Lying across a robot's chassis, this part carries the upper covers and spreads the load of a tower of about 25 kg. With x from the centre line and y from the drive axle, it rests on side-wall flanges that reach out to x ±242 and have M6 nuts at x ±229, y 0, ±275 and ±330; the tower's feet share those at y −275 and −330. Twelve M6 cover posts stand on it at (±270, ±60), (±270, ±270) and (±150, ±470). A lift unit of 410 × 498 mm, from y −154 to 344, must come out upwards through it, and so must a battery strap 376 mm wide round y −237. A 10 × 10 mm rubber strip, bonded on top round the way out for lift and battery, is the rim that keeps spilt water from running in there. Spilt water that lands on it has to leave outside the flanges, and it must stay inside a 600 × 1,000 mm outline with 80 mm corners. The yearly need is 200.

I treat it as a frame round one large opening. The lift needs 410 mm and gets 416; the battery's strap needs 376 mm and gets 380. The two openings overlap and so become one. Beside the lift a 72 mm wide strip remains, and the flanges below support it.

The plate is flat 4 mm S235, laser-cut and powder coated, 560 × 960 mm with 60 mm corners. At 4 mm the M6 threads for the posts have four turns and need no welded nuts. Plain 6.6 mm holes let the flange screws through, and the tower's screws pull straight on the walls' nuts. Four 10 mm drains at x ±248 lie just outside the flanges, so water that the rubber rim holds back from the opening drips outside the side walls. The plate is flat, and without that rim water would also run in over the opening's edge.

The part in CadQuery (millimetres):

```python
"""Top plate."""

import cadquery as cq

SIDES = (1, -1)
CLEAR = {3: 3.4, 4: 4.5, 5: 5.5, 6: 6.6, 8: 9}  # clearance holes, ISO 273 medium
COVER_POSTS = [(s * x, y) for s in SIDES for x, y in ((270, -60), (270, -270), (150, -470))]  # in the front half
TOP_T, TOP_X, TOP_Y = 4, 280, 480
LIFT_WAY_X, LIFT_WAY_YS, TOWER_WAY_X, TOWER_WAY_YS = 208, (-170, 390), 190, (-395, -125)  # the top plate's opening
FLANGE_HOLE_X = 229
FLANGE_YS = (-330, -275, 0, 275, 330)
DRAIN_D = 10
DRAINS = [(s * 248, y) for s in SIDES for y in (-200, 230)]


def both_ends(points):
    """Points of the front half, and their twins in the rear half."""
    return [(s * x, s * y) for s in SIDES for x, y in points]


def flange_holes():
    return [(s * FLANGE_HOLE_X, y) for s in SIDES for y in FLANGE_YS]


def rounded_plate(width, length, radius):
    return cq.Workplane("XY").rect(width, length).extrude(TOP_T).edges("|Z").fillet(radius)


# the whole lift comes out this way
lift_way = rounded_plate(2 * LIFT_WAY_X, LIFT_WAY_YS[1] - LIFT_WAY_YS[0], 12).translate((0, sum(LIFT_WAY_YS) / 2, 0))
# the battery, and the cables to the tower
tower_way = rounded_plate(2 * TOWER_WAY_X, TOWER_WAY_YS[1] - TOWER_WAY_YS[0], 20).translate(
    (0, sum(TOWER_WAY_YS) / 2, 0)
)

plate = (
    rounded_plate(2 * TOP_X, 2 * TOP_Y, 60)
    .cut(lift_way)
    .cut(tower_way)
    .faces(">Z")
    .workplane(origin=(0, 0, TOP_T))
    .pushPoints(DRAINS)  # outside the side walls
    .hole(DRAIN_D)
    .pushPoints(flange_holes())
    .hole(CLEAR[6])
    .pushPoints(both_ends(COVER_POSTS))
    .hole(6)
)

result = plate
```
